Twenty shafts a year are needed to carry drive from a differential's cup to the rear wheel of a small indoor cart. All distances run outward from the cup's floor. The cup's bore is 6.04 mm and 7 mm deep; a 2 × 10 mm cross pin, 4 mm out, rides in its slot. A collar of 6 mm bore sits from 13.7 to 18.7 mm, a ball bearing of 6 mm bore from there to 22.7 mm, and a wheel hub of 6 mm bore from there to 39.5 mm. The hub is driven by a 2 × 12 mm spring pin at 28.3 mm, turned 45° from the first pin. The wheel's middle plane is at 38 mm and takes a shock of 36 N; the torque at stall is 0.37 N m. The shaft may reach 50 mm.

The neighbours' bores are all 6.00 to 6.04 mm, so this is one plain diameter, turned in free-cutting brass to 5.96 mm so that collar, bearing and hub slide on by hand. It is 44.5 mm long, starts 0.5 mm off the cup's floor and passes right through the hub. Both ends have 0.3 mm chamfers to lead it in.

The two cross holes differ. The drive pin's is 2.05 mm, leaving a film for retaining compound; the spring pin's is 2.0 mm, because that pin grips by itself.

The hub's pin hole is the weakest section. The wheel's 36 N acts 9.7 mm outboard of it, so the stress is 36 × 9.7 / 8.9 = 39 MPa. At stall the drive pin presses its hole with about 31 MPa. Brass of this grade yields near 300 MPa.

CAD program (build123d, mm):

```python
"""Half shaft. The hole for the hub's pin runs along x.

z runs outward from the shaft's inner end, which lies 0.5 mm off the cup's floor. Values named _Y run from the
cart's middle, 17 mm inside that floor.
"""

from build123d import *

FIT = 0.04  # play of a slip or running fit, taken off the shaft
LEAD_IN = 0.3
GLUE_GAP = 0.05
SHAFT_D = 6
SHAFT_Y = (17.5, 62)
DRIVE_PIN_D = 2
DRIVE_PIN_Y = 21
HUB_PIN_ANGLE = 45  # from the drive pin
SUPPORT_Y = (23, 36.5, 42)  # the ball bearing's support: inner edge of its foot, inner and outer face of the wall that holds the bearing
AXLE_BEARING = (6, 12, 4)  # MF126ZZ
AXLE_FLANGE_T = 0.8
AXLE_BEARING_Y = SUPPORT_Y[1] - AXLE_FLANGE_T
HUB_Y = AXLE_BEARING_Y + AXLE_BEARING[2]
HUB_NOSE_L = 2.8
HUB_PIN_AT = HUB_NOSE_L + 2.8
HUB_PIN_D = 2
UP = (Align.CENTER, Align.CENTER, Align.MIN)


def ends(part, smallest=0):
    """The round edges of both end faces."""
    rounds = part.edges().filter_by(GeomType.CIRCLE).group_by(Axis.Z)
    return [edge for edge in rounds[0] + rounds[-1] if edge.radius > smallest]


with BuildPart() as shaft:
    Cylinder((SHAFT_D - FIT) / 2, SHAFT_Y[1] - SHAFT_Y[0], align=UP)
    chamfer(ends(shaft), LEAD_IN)
    with Locations(Location((0, 0, HUB_Y + HUB_PIN_AT - SHAFT_Y[0]), (0, 90, 0))):
        Hole(HUB_PIN_D / 2)
    with Locations(Location((0, 0, DRIVE_PIN_Y - SHAFT_Y[0]), (0, 0, HUB_PIN_ANGLE)) * Rot(0, 90, 0)):
        Hole((DRIVE_PIN_D + GLUE_GAP) / 2)

result = shaft.part
```
